A robot's hollow base is open underneath, and this piece closes it against dust and splashed ink while carrying a 12.5 mm square cable tie mount and a small plug pair on its inner face. It lies in a round recess 120.6 mm across and 4.5 mm deep, measured up from the table on which the base stands; nothing may reach below the table plane. The recess has eight M3 threads on a 111 mm circle, the first 22.5° from the x axis, and a groove 1.15 mm deep on a 101.5 mm circle that holds an O-ring of 1.5 mm cord. The O-ring's push and the pull of a few wires are the only loads. Yearly need: 800.

This is a flat lid, so I laser cut a disc from 5052 sheet and tumble it to take off the burrs. It needs no bending and no machining.

The sheet is 2 mm thick. Button heads of M3 screws add 1.65 mm, which leaves 4.5 − 2 − 1.65 = 0.85 mm above the table. A 3 mm sheet would push the heads 0.15 mm below the table plane, and the base would rock on them.

The flat face squeezes the O-ring by 0.35 mm, or 23% of its cord. Eight screws stand about 42 mm apart, so the sheet is held close to the ring all the way round. The disc is 120 mm across, with 0.3 mm of room at its edge, and the 3.4 mm holes let the screws find their threads.

The model, in build123d:

```python
"""Floor cover. z = 0 is its outer face, which lies 2.5 mm above the table."""

from build123d import *

FLOOR_COVER = 60
FLOOR_SHEET = 2
FLOOR_SCREWS = 55.5
FLOOR_SCREW_COUNT = 8
CLEAR = {2: 2.4, 2.5: 2.9, 3: 3.4, 4: 4.5, 6: 6.6, 8: 9}

with BuildPart() as cover:
    with BuildSketch():
        Circle(FLOOR_COVER)
        with PolarLocations(FLOOR_SCREWS, FLOOR_SCREW_COUNT, 180 / FLOOR_SCREW_COUNT):
            Circle(CLEAR[3] / 2, mode=Mode.SUBTRACT)
    extrude(amount=FLOOR_SHEET)

result = cover.part
```
